Four ports of a hydraulic knee damper need a sealed screw. Two set the preload of a spring; two simply close a filling hole. One part should serve all.

- Port: M6 x 0.5, tapped 5 mm deep; a smooth 5 mm bore begins 6.5 mm below the face.
- The springs are 3.6 and 3.8 mm across and press on the screw's inner end.
- As a setting screw it starts 0.5 mm below the face, and must still seal one turn further out.
- In one closed port a valve insert begins 9.7 mm below the face; there the screw sits flush.
- A key reaches it through a 3.8 mm hole.
- Oil at up to 385 bar; wet outside.
- 1,600 a year.

The length follows from the tightest port: 9.5 mm stays 0.2 mm clear of the insert.

The seal is an O-ring of 1 mm cord on a land 4.96 mm across, with its groove centred 7.3 mm from the outer end. Set one turn out, the groove still begins 6.6 mm below the face, just inside the smooth bore.

At 385 bar the oil pushes with 38.5 × 19.6 mm² = 755 N. The 3.2 mm of full thread carries that at under 30 MPa, so the fine thread can be short. Its 0.5 mm pitch also gives a fine setting.

The inner end is flat over 4.4 mm and supports either spring. The outer end has a 3 mm hexagon socket, whose key passes the 3.8 mm hole.

It is turned from 303 stainless, which needs no coating. At 1,600 a year, a single bar program and one stock item pay better than four special screws.

The model, in CadQuery:

```python
"""Swing adjuster. Serves as swing adjuster, safety adjuster, fill plug and charge plug."""

from math import cos, radians, tan
import cadquery as cq

PLAY = 0.04  # running fit, off the shaft
PLUG_KEY = (3, 2.2)
CHIP_ROOM = 0.6
PLUG_BORE = 5
PLUG_THREAD = 6
PLUG_L = 9.5
PLUG_THREAD_L = 4.2
RING_SMALL = (3.3, 1)
SQUEEZE = 0.2
GROOVE_WIDTH = 1.4
PLUG_RING_Z = -7.3


def half_section(*corners):
    """The half section (radius, z) of a turned piece."""
    return cq.Workplane("XZ").polyline(corners).close()


def groove(root, start, width):
    """An outside groove down to the root diameter."""
    return cq.Workplane("XY", origin=(0, 0, start)).circle(root / 2 + 6).circle(root / 2).extrude(width)


def ring_groove(o_ring, bore, z, squeeze=SQUEEZE):
    """The groove for an O-ring that seals in a bore."""
    cord = o_ring[1]
    return groove(bore - 2 * cord * (1 - squeeze), z - GROOVE_WIDTH * cord / 2, GROOVE_WIDTH * cord)


def hole(d, depth):
    """A hole down from z = 0, which ends in a 118 degree drill point."""
    r = d / 2
    corners = [(0, 0), (r, 0), (r, -depth), (0, -depth - r / tan(radians(59)))]
    return half_section(*corners).revolve(360, (0, 0, 0), (0, 1, 0))


def hexagon(across):
    return cq.Workplane("XY").polygon(6, across / cos(radians(30)))


def key_socket(body, across, depth, chip_room=CHIP_ROOM):
    """A hexagon socket in the end face at z = 0, broached into a drilled hole."""
    return body.cut(hole(across, depth + chip_room)).cut(hexagon(across).extrude(-depth))


def plug_corners(thread_length, land, thread=PLUG_THREAD):
    """Half section of a fine-threaded plug from its outer end (z = 0) to the start of its land."""
    r = thread / 2
    return [(0, 0), (r - 0.5, 0), (r, -0.5), (r, r - land - thread_length), (land, -thread_length)]


land = (PLUG_BORE - PLAY) / 2
screw = (
    half_section(*plug_corners(PLUG_THREAD_L, land), (land, 0.3 - PLUG_L), (land - 0.3, -PLUG_L), (0, -PLUG_L))
    .revolve(360, (0, 0, 0), (0, 1, 0))
    .cut(ring_groove(RING_SMALL, PLUG_BORE, PLUG_RING_Z))
)
screw = key_socket(screw, *PLUG_KEY)

result = screw
```
